At the foot of each front kingpin of a small robot car, a steering knuckle turns in a hole in the chassis floor. The collar is the bearing there, and holds the knuckle at its height. Measured from the floor's upper face, the floor is 1.5 mm thick with a 4.6 mm hole. The knuckle's lower end, 7.6 mm across, is 2.2 mm up, with a recess 4.6 mm wide and 1 mm deep.

A 3 mm tapping screw with a 5.7 mm head comes from below and is driven tight into the knuckle, which must still swing 32° each way. In a knock the joint carries some 20 N sideways. It runs dry, indoors. 6,000 a year are needed.

The screw has to be tight and the joint free, so the screw must pull on the collar and never on the floor. The collar therefore turns with the knuckle, and its journal is longer than the floor is thick: 1.9 mm against 1.5 mm, which leaves 0.4 mm of end play. At 4.5 mm across it runs with 0.1 mm of play in the hole. With the car on its wheels the knuckle rides up by its end play, which brings the journal's 0.3 mm lead-in inside the hole and leaves 1.2 mm to bear. Pressure is then 20 / (4.5 x 1.2) = 3.7 MPa, easy for dry brass on aluminium.

Above the journal a flange, 7 mm across and 2 mm thick, keeps the knuckle off the floor. On top, a 4.5 mm pilot centres the knuckle. It is 0.9 mm long, so the flange seats before the pilot bottoms. During assembly the collar stands in the floor by itself and the knuckle drops onto it.

I turn it from C360 bar, with a 3.1 mm bore and small lead-ins at both ends.

The model, in CadQuery:

```python
"""Collar, drawn upside down: z points down, and z = 0 is the flange's face toward the floor."""

import cadquery as cq

T = 1.5
LEAD_IN = 0.3
SLEEVE_D = 4.5
SLEEVE_BORE = 3.1
END_PLAY = 0.4
BUSH_CHAMFER = 0.15
JOURNAL_L = T + END_PLAY
COLLAR_D, COLLAR_T, COLLAR_PILOT = 7, 2, 0.9
FRONT_VIEW = "XZ"


def turned(corners):
    """Revolves an outline (radius, z) about z."""
    return cq.Workplane(FRONT_VIEW).polyline(corners).close().revolve(360, (0, 0, 0), (0, 1, 0))


def bush_end(z, way):
    """Corners of a bush's end at z, from the bore out over its lead-in. way: where the bush lies from there."""
    return [(SLEEVE_BORE / 2, z), (SLEEVE_D / 2 - BUSH_CHAMFER, z), (SLEEVE_D / 2, z + way * LEAD_IN)]


rim = [(SLEEVE_D / 2, -COLLAR_T), (COLLAR_D / 2, -COLLAR_T), (COLLAR_D / 2, 0), (SLEEVE_D / 2, 0)]
collar = turned(bush_end(-COLLAR_T - COLLAR_PILOT, 1) + rim + bush_end(JOURNAL_L, -1)[::-1])

result = collar
```
